Needed: a cover for the lower pivot of a gas spring on a robot arm. It keeps dust and splashes off the bushed eye and the screw that retains it.

Datum: outer face of the eye, on the pivot's axis.

- The eye is 126 mm across, with a 5 mm chamfer that leaves its face flat to 116 mm. A round spigot, 80 mm in diameter and 8 mm high, stands on its face.
- Six M5 threads lie on a 106 mm circle, first at 30°. The screws are 10 mm long, with heads 8.5 mm across.
- Inside sits a retaining disc, 58 mm across, with an M12 screw. Its head ends 17.2 mm above the datum.
- The cover turns with the eye through about 103°, while the disc and screw stand still. They must not touch.
- No load except knocks.
- 500 a year.

A round cup over a round spigot is a lathe part. I turn it from 6061-T6, which machines fast, does not rust and is stiff enough to take a knock.

The bore is 80.08 mm, so the cap centres on the 80 mm spigot and slides on by hand. It is 19 mm deep, which leaves 1.8 mm above the screw head as the eye swings round it. The end wall above is 3 mm thick.

Outside, the cup is 96 mm across. That gives an 8 mm wall and just lets the screw heads pass: on their 106 mm circle they reach in to 97.5 mm. The flange is 118 mm across, wide enough to seat the heads fully. It overhangs the eye's 116 mm flat by 1 mm all round, which does no harm: the heads reach out only to 114.5 mm, so they press on metal that is backed by the eye. At 4 mm thick it leaves 6 mm of each M5 × 10 in its thread.

The model, in build123d:

```python
"""Pivot cap."""

import math
from dataclasses import dataclass, replace
from build123d import *

PLAY = 0.04  # added to the bore's radius
PITCH = {3: 0.5, 4: 0.7, 5: 0.8, 6: 1, 8: 1.25, 10: 1.5, 12: 1.75, 16: 2, 20: 2.5}
CLEAR = {3: 3.4, 4: 4.5, 5: 5.5, 6: 6.6, 8: 9, 10: 11, 12: 13.5, 16: 17.5, 20: 22}
HEAD = {3: 5.5, 4: 7, 5: 8.5, 6: 10, 8: 13, 10: 16, 12: 18, 16: 24, 20: 30}  # ISO 4762
WASHERS = {10: (10.5, 20, 2), 20: (21, 37, 3)}  # ISO 7089, 300 HV
KEYS = {15: (5, 5, 3), 24: (8, 7, 4), 30: (6, 6, 3), 35: (10, 8, 5), 50: (6, 6, 3.5)}  # a key's width, height and depth in its shaft, by bore; this part has none
WAYS = {"+X": Vector(1, 0, 0), "-X": Vector(-1, 0, 0), "+Y": Vector(0, 1, 0),
        "-Y": Vector(0, -1, 0), "+Z": Vector(0, 0, 1), "-Z": Vector(0, 0, -1)}
SKETCH_PLANES = {"X": Plane.YZ, "Y": Plane.XZ, "Z": Plane.XY}
CUT = Mode.SUBTRACT


def point(axis, level, at=(0, 0)):
    """The point at level along an axis; at is (y, z), (x, z) or (x, y)."""
    return SKETCH_PLANES[axis[-1]].from_local_coords(tuple(at)) + WAYS["+" + axis[-1]] * level


def facing(way, level, at=(0, 0), turn=0):
    """The place whose z points along way, and whose x lies at the angle turn in that axis's sketch plane."""
    return Location(Plane(point(way, level, at), x_dir=point(way, 0, polar(1, turn)), z_dir=WAYS[way]))


def up(z):
    return Pos(0, 0, z)


def sign(way):
    return 1 if way[0] == "+" else -1


def polar(r, angle, at=(0, 0)):
    return at[0] + r * math.cos(math.radians(angle)), at[1] + r * math.sin(math.radians(angle))


def ring(r, count, first=0, at=(0, 0)):
    return [polar(r, first + k * 360 / count, at) for k in range(count)]


def oblong(a0, a1, b0, b1, r=0):
    return [(a0, b0, r), (a1, b0, r), (a1, b1, r), (a0, b1, r)]


def outline(corners):
    """A polygon; a corner's third number is its radius."""
    with BuildSketch() as sketch:
        with BuildLine():
            Polyline(*[c[:2] for c in corners], close=True)
        make_face()
        for a, b, r in [c for c in corners if len(c) > 2 and c[2]]:
            fillet(sketch.vertices().sort_by_distance((a, b, 0))[0], r)
    face = sketch.face()
    return face if face.normal_at().Z > 0 else -face


def pad(sketch, axis, start, end, draft=0, edge=0, mode=Mode.ADD):
    """Extrudes a sketch from one level to another, with draft and a radius round its far edge."""
    face = outline(sketch) if isinstance(sketch, list) else sketch
    plane = SKETCH_PLANES[axis]
    with BuildPart() as boss:
        extrude(face, abs(end - start), taper=draft)
        if edge:
            fillet(boss.faces().sort_by(Axis.Z)[-1].edges(), edge)
        if plane.z_dir.dot(WAYS["+" + axis]) * (end - start) < 0:
            mirror(about=Plane.XY, mode=Mode.REPLACE)
    add(Pos(point(axis, start)) * plane.location * boss.part, mode=mode)


def chamfered(profile):
    """The corners of a half section (radius, level); a corner's third number is its chamfer."""
    corners = []
    for before, corner, after in zip([profile[-1], *profile], profile, [*profile[1:], profile[0]]):
        here = Vector(corner[:2])
        ends = [here + (Vector(p[:2]) - here).normalized() * corner[2] for p in (before, after)] if len(corner) > 2 else [here]
        corners += [(round(p.X, 4), round(p.Y, 4)) for p in ends]
    return corners


def spin(profile, axis="Z", at=(0, 0), mode=Mode.ADD, blend=False):
    """Revolves a half section about an axis. Third numbers are chamfers, or radii with blend."""
    face = facing("+" + axis, 0, at) * (Plane.XZ * outline(profile if blend else chamfered(profile)))
    revolve(face, Axis(point(axis, 0, at), WAYS["+" + axis]), mode=mode)


@dataclass
class Holes:
    """Holes sunk from the face at level, which looks along way: drilled, flat (counterbores), reamed or tapped."""
    way: str
    level: float
    points: list
    d: float
    depth: float
    kind: str = "drilled"
    through: bool = False

    @property
    def core_depth(self):
        return self.depth + (0 if self.through else {"tapped": 2 * PITCH.get(self.d, 0), "reamed": 0.5}.get(self.kind, 0))

    def solids(self):
        hole = Solid.make_cylinder(self.d / 2, self.depth, Plane((0, 0, -self.depth)))
        if self.core_depth > self.depth:
            core = self.d - (PITCH[self.d] if self.kind == "tapped" else 0.2)
            hole = hole.fuse(Solid.make_cylinder(round(core + 0.01, 1) / 2, self.core_depth, Plane((0, 0, -self.core_depth))))
        return [facing(self.way, self.level, p) * hole for p in self.points]

    def threads(self):
        return [{"male": False, "d": self.d, "pitch": PITCH[self.d], "from": list(point(self.way, self.level, p)),
                 "to": list(point(self.way, self.level - sign(self.way) * self.depth, p))} for p in self.points]


@dataclass
class Bolts:
    """Socket screws whose heads look along way; they clamp grip onto the face at level, through a washer of that thickness."""
    way: str
    level: float
    points: list
    d: int
    length: int
    grip: float
    washer: float = 0

    @property
    def under_head(self):
        return self.level + sign(self.way) * self.grip

    def tapped(self, through=0):
        depth = through or math.ceil(self.length - self.grip - self.washer + 1.6 * PITCH[self.d])
        return Holes(self.way, self.level, self.points, self.d, depth, "tapped", bool(through))

    def clear(self):
        return Holes(self.way, self.under_head, self.points, CLEAR[self.d], self.grip, through=True)

    def sunk(self, depth):
        d = WASHERS[self.d][1] + 3 if self.washer else HEAD[self.d] + (2 if self.d > 8 else 1)
        return Holes(self.way, self.under_head + sign(self.way) * depth, self.points, d, depth, "flat")

    def places(self):
        return [facing(self.way, self.under_head, p) * up(self.washer) for p in self.points]


def cut(*features):
    if features:
        add([solid for feature in features for solid in feature.solids()], mode=CUT)


@dataclass
class Turned:
    """A piece turned about z: its half section, holes, a keyed bore, and teeth (module, count, from, to)."""
    profile: list
    holes: tuple = ()
    keyed: int = 0
    teeth: tuple = ()

    def part(self):
        levels = [p[1] for p in self.profile]
        with BuildPart() as piece:
            spin(self.profile)
            if self.teeth:
                module, count, start, end = self.teeth
                gap = Solid.extrude(Pos(0, 0, start) * tooth_gap(module, count), (0, 0, end - start))
                add([Rot(0, 0, (k + 0.5) * 360 / count) * gap for k in range(count)], mode=CUT)
            if self.keyed:
                half = KEYS[self.keyed][0] / 2
                pad(oblong(0, keyway_top(self.keyed), -half, half), "Z", min(levels), max(levels), mode=CUT)
            cut(*self.holes)
        return piece.part


BACKLASH = 0.05  # off each ground tooth


def keyway_top(d):
    return d / 2 + KEYS[d][1] - KEYS[d][2] + 0.3


def tooth_gap(module, count):
    """The gap between two involute teeth of 20 degrees, on +x."""
    pitch, base = module * count / 2, module * count / 2 * math.cos(math.radians(20))
    root, tip = pitch - 1.25 * module, pitch + 1.15 * module

    def involute(r):
        pressure = math.acos(min(base / r, 1))
        return math.tan(pressure) - pressure

    def flank(r, side):
        return polar(r, side * math.degrees(math.pi / 2 / count + BACKLASH / 2 / pitch + involute(r) - involute(pitch)))

    start = max(base, pitch - module)
    with BuildSketch() as gap:
        with BuildLine():
            for side in (1, -1):
                ThreePointArc(flank(start, side), flank((start + tip) / 2, side), flank(tip, side))
            Polyline(flank(start, 1), flank(root, 1), flank(root, -1), flank(start, -1))
            Line(flank(tip, 1), flank(tip, -1))
        make_face()
    return gap.face()


EYE_OUT = -152
CAP_BOLTS = Bolts("-Y", EYE_OUT, ring(53, 6, 30), 5, 10, 4)
PIVOT_CAP = Turned([(0, 19), (40 + PLAY, 19), (40 + PLAY, 0, 0.5), (59, 0), (59, CAP_BOLTS.grip, 0.5), (48, CAP_BOLTS.grip), (48, 22, 2), (0, 22)],
                   [replace(CAP_BOLTS.clear(), way="-Z", level=0)])

result = PIVOT_CAP.part()
```
